The wheelhouse of a ship model has thin walls that need backing where they meet. This part goes inside the corner between the front wall and the angled pane beside it, port and starboard, so four a year.

- Both walls are 2 mm plywood.
- Seen along the corner line, they meet at 103°.
- The corner leans forward 12.5° from upright.
- Floor and ceiling are level, 177 mm apart, and are glued to other pieces.
- People lift the whole deckhouse, about 5 kg, by the edges of its roof.
- Indoor use with some splashing.

Two 2 mm edges meeting at an angle have almost no glue area, so the corner needs a solid fillet behind it. Pine sawn to a constant section does this with no tooling.

Two faces, each 10 mm wide, meet at the walls' 103° and lie flat against them. Over 171 mm each gives 1,710 mm² of glue. If one post took the deckhouse's whole 50 N, that would be 0.03 MPa. Behind those faces the section runs 7 mm further inward and ends in a flat back, which is easy to saw and to press against while gluing.

The sloping corner is 181 mm long. At 171 mm the post stops about 5 mm short at each end, so its square-cut ends clear the level floor and ceiling despite the lean. The section is constant, so the same post turned end for end fits the other side.

The part in FreeCAD (millimetres):

```python
"""Front post, starboard, lying along x about its middle with its top toward +x.

y runs to starboard from the wheelhouse's centre plane, z forward from the front wall's outer face.
"""

import math
import FreeCAD as App
import Part
from FreeCAD import Vector

PANEL = 2
POST = 10  # corner posts
EAVES_Z = 528
CORNICE_T = 12
BRIDGE_Z = EAVES_Z + CORNICE_T + PANEL  # floor of the wheelhouse
WHEEL_Y, WHEEL_FRONT_Y = 316, 280
WHEEL_X, WHEEL_CORNER_X = 1005, 1162  # on its floor
WHEEL_RAKE = 12.5
WHEEL_TOP = 719


def outline(points):
    """A face inside the given corners."""
    return Part.Face(Part.makePolygon(points + points[:1]))


RAKE = math.tan(math.radians(WHEEL_RAKE))
RAKE_WAY = Vector(-RAKE, 0, 1).normalize()
WHEEL_H = WHEEL_TOP - BRIDGE_Z
RAKED_POST_L = WHEEL_H - 6
CORNER_RUN = Vector(WHEEL_Y - WHEEL_FRONT_Y, -(WHEEL_CORNER_X - WHEEL_X) * RAKE_WAY.z, 0)  # the angled wall, seen down the rake


def raked_post(corner, one, other):
    """Section of a post inside the corner of two walls that run off in the given directions."""
    one, other = Vector(one).normalize(), Vector(other).normalize()
    inward = (one + other).normalize()
    root = corner + inward * (PANEL / abs(inward.cross(one).z))
    return [root, root + one * POST, root + one * POST + inward * (0.7 * POST), root + other * POST + inward * (0.7 * POST), root + other * POST]


FRONT_POST = raked_post(Vector(WHEEL_FRONT_Y, 0, 0), Vector(-1, 0, 0), CORNER_RUN)
section = FRONT_POST
length = RAKED_POST_L

# the section's x and y lie along y and z
profile = outline([Vector(-length / 2, p.x, p.y) for p in section])

result = profile.extrude(Vector(length, 0, 0))
Part.show(result)
```
